One end of a pump-mounted motor drive. It closes the tube, sits on the pump and takes about 5 W from the power transistors. Datum: x outward from the tube's end, y from mid-width toward the pump, z from the lower edge; mm.

Requirements:
- Tube: 51 x 128 outside, 44 x 121 inside, centred on z 64.5. M3 button-head screws at y ±22, z 4 and 125. A soft seal on the tube's wall needs a flat face.
- Pump: flat seat at y 26; M4 socket screws at x 6, z 10.5 and 65.5, driven from the opposite side.
- Power board: its pump-side face is at y 14.1. Three soft pads, 20 x 14 x 2 with corner radii of 6, lie on it at x −13, z 52, 75 and 98, and must be squeezed to 1.5. M3 fixings at x −14, z 40.5, 63.5, 86.5 and 109.5.
- Surroundings up to 40 °C, splashing water.
- Yearly number: 10,000.

The heat has to cross from a board inside the tube to the outside, so cap and cooling shelf are one piece. At 10,000 a year that is a die casting in A380, with the seats milled.

The shelf reaches 24 mm into the tube, 1 mm past the pads. Its board side is milled at y 14.1, leaving four lands with tapped M3 holes. Between them are three seats 1.5 mm deep, so the lands set the squeeze and not the screw torque. The seats are 16 mm wide and run out at the tip, which gives the 14 mm pads room to spread. About 3 mm of metal remains behind them.

Outside, four tapered grooves 4.5 mm deep cross the upper part, where the base is 7 mm thick. Pockets from inside keep the rest light. The pump screws' heads sink 18 mm into 8 mm bores. Outer faces have 1.5° of draft, and the pump seat is milled square.

The model, in CadQuery:

```python
"""Finned cap."""

import math

import cadquery as cq


def from_behind(spots):
    return [(-u, v) for u, v in spots]


LENGTH, WIDTH, HEIGHT = 130, 52, 129
MID = HEIGHT / 2
CAP_T, CAP_R = 11, 1.2
END_X = LENGTH / 2
SEAL_X = END_X - CAP_T
M3 = 3
M3_CLEAR = 3.4
M4_CLEAR = 4.5
PROFILE_R = 0.4
PORT_GRID = (44, 121)  # the four screw channels
DRAFT, CORE_DRAFT, CAST_R, STOCK = 1.5, 3, 0.8, 0.5
RIM, PANEL, FIN_BASE, CORNER_BOSS, POCKET_R = 4, 4, 7, 8, 1.4
SEAT_STOCK = 0.3  # added to PANEL in the floors of the lower pockets
LAND_INSIDE = (41, 110)  # inner edge of the finned cap's milled gasket land
HEAD_D, HEAD_DEEP = 6, 1.7  # counterbores of the corner screws' button heads
MOUNT_X, MOUNT_Z, MOUNT_BORE = 60, (10.5, 65.5), 8  # pump seat: two M4 socket screws
MOUNT_DEEP, MOUNT_WALL, MOUNT_BAR = 18, 1.6, 6.6
FIN_FIRST, FIN_PITCH, FIN_GROOVES = 85.5, 10.5, 4
FIN_MOUTH, FIN_ROOT, FIN_DEEP, FIN_R = 8, 2.4, 4.5, 1.2
SHELF_Z, SHELF_H, SHELF_L, SHELF_T = 75, 79, 24, 5.6  # cooling shelf
SHELF_Y, SHELF_START, SHELF_DRAFT, SHELF_FLUTE = 16, 1, 1, 18
PHASE_PITCH = 23
FIXING_X = -40
PAD_Z, FIXING_Z = ([SHELF_Z + (k - (count - 1) / 2) * PHASE_PITCH for k in range(count)] for count in (3, 4))
PAD_GAP = 1.5
PAD_SEAT = (16, 40, 7.5)  # runs out at the tip of the shelf
BOARD_T = 1.6
BOARD_GAP = 25
BOARD_Y = BOARD_GAP / 2 + BOARD_T  # from mid-width to the power board's pump-side face


def shelf_section():
    """Closed outline of the cooling shelf, fluted on the side of the board."""
    inner, outer = SHELF_T / 2 - SHELF_Y, -SHELF_T / 2 - SHELF_Y
    low, high = SHELF_Z - SHELF_H / 2, SHELF_Z + SHELF_H / 2
    run = PAD_GAP / math.tan(math.radians(30))
    mouth, floor = SHELF_FLUTE / 2 - run, SHELF_FLUTE / 2 - 2 * run
    points = [(outer, high), (outer, low), (inner, low)]
    for z in PAD_Z:
        points += [
            (inner, z - mouth),
            (inner - PAD_GAP, z - floor),
            (inner - PAD_GAP, z + floor),
            (inner, z + mouth),
        ]
    return points + [(inner, high), (outer, high)]


def cap_pockets(section):
    """The pockets between the rim, the corner bosses, the mounting bars and the shelf."""
    bore_end, wide, narrow = WIDTH / 2 - MOUNT_DEEP - STOCK, MOUNT_BORE / 2 + MOUNT_WALL, MOUNT_BAR / 2
    bar_end = bore_end - (wide - narrow)
    bar = [(WIDTH, wide), (bore_end, wide), (bar_end, narrow), (-WIDTH, narrow)]
    bar += [(y, -z) for y, z in bar[::-1]]
    return (
        cq.Sketch()
        .push([(0, MID)])
        .rect(WIDTH - 2 * RIM, HEIGHT - 2 * RIM)
        .reset()
        .push([(x, y) for x in (-WIDTH / 2, WIDTH / 2) for y in (0, HEIGHT)])
        .rect(2 * CORNER_BOSS, 2 * CORNER_BOSS, mode="s")
        .reset()
        .push([(0, z) for z in MOUNT_Z])
        .polygon(bar + bar[:1], mode="s")
        .reset()
        .push([(bar_end + WIDTH / 2, MOUNT_Z[0] / 2)])
        .rect(WIDTH, MOUNT_Z[0], mode="s")
        .reset()
        .polygon(section, mode="s")
        .reset()
        .clean()
        .vertices()
        .fillet(POCKET_R)
    )


# the cap as cast: gasket face at z = 0, outer face up, pump side toward -x
section = shelf_section()
outline = cq.Sketch().rect(WIDTH + STOCK, HEIGHT).vertices().fillet(CAP_R)
cap = (
    cq.Workplane("XY", origin=(-STOCK / 2, MID, -STOCK))
    .placeSketch(outline)
    .extrude(CAP_T + STOCK, taper=DRAFT)
    .faces(">Z")
    .edges()
    .fillet(PROFILE_R)
)
for pocket in cap_pockets(section):
    floor = FIN_BASE if pocket.Center().y > FIN_FIRST else PANEL + SEAT_STOCK
    core = cq.Solid.extrudeLinear(pocket, cq.Vector(0, 0, CAP_T + STOCK - floor), CORE_DRAFT)
    cap = cap.cut(cq.Workplane(obj=core).faces(">Z").edges().fillet(CAST_R).translate((0, 0, -STOCK)))

shelf = (
    cq.Workplane("XY", origin=(0, 0, -STOCK))
    .placeSketch(cq.Sketch().polygon(section).vertices().fillet(POCKET_R))
    .extrude(STOCK - SHELF_L, taper=SHELF_DRAFT)
)
cap = cap.union(shelf)

# cooling fins, and the pump seat milled flat at -x
flank = [(FIN_ROOT / 2, -FIN_DEEP), (FIN_MOUTH / 2, 0)]
fins = (
    cq.Sketch()
    .push([(MID, CAP_T - SHELF_L)])
    .rect(2 * HEIGHT, 2 * SHELF_L)
    .reset()
    .push([(FIN_FIRST + k * FIN_PITCH, CAP_T) for k in range(FIN_GROOVES)])
    .polygon(flank + from_behind(flank)[::-1] + flank[:1], mode="s")
    .reset()
    .clean()
    .vertices()
    .fillet(FIN_R)
)
cap = cap.intersect(cq.Workplane("YZ", origin=(-WIDTH / 2, 0, 0)).placeSketch(fins).extrude(2 * WIDTH))

# mounting holes and corner holes
cap = (
    cap.copyWorkplane(cq.Workplane("YZ", origin=(WIDTH / 2, 0, MOUNT_X - SEAL_X)))
    .pushPoints([(z, 0) for z in MOUNT_Z])
    .cboreHole(M4_CLEAR, MOUNT_BORE, MOUNT_DEEP)
    .copyWorkplane(cq.Workplane("XY", origin=(0, MID, CAP_T)))
    .rarray(*PORT_GRID, 2, 2)
    .cboreHole(M3_CLEAR, HEAD_D, HEAD_DEEP)
)

# gasket land
cap = cap.cut(
    cq.Workplane("XY", origin=(0, MID, 0))
    .rect(2 * WIDTH, 2 * HEIGHT)
    .rect(*LAND_INSIDE)
    .extrude(-STOCK)
)

# lands that the board is screwed to
cap = cap.cut(
    cq.Workplane("XY", origin=(-BOARD_Y, SHELF_Z, -SHELF_START - SHELF_L))
    .box(SHELF_T, SHELF_H, SHELF_L, centered=(False, True, False))
)
pad_w, pad_l, pad_r = PAD_SEAT
cap = cap.cut(
    cq.Workplane("YZ", origin=(-BOARD_Y, 0, -SHELF_START - pad_l / 2))
    .pushPoints([(z, 0) for z in PAD_Z])
    .rect(pad_w, pad_l)
    .extrude(-PAD_GAP)
    .edges("|X")
    .fillet(pad_r)
)
cap = (
    cap.copyWorkplane(cq.Workplane("YZ", origin=(-BOARD_Y, 0, -SEAL_X - FIXING_X)))
    .pushPoints([(z, 0) for z in FIXING_Z])
    .hole(M3, SHELF_T)
)

result = cap
```
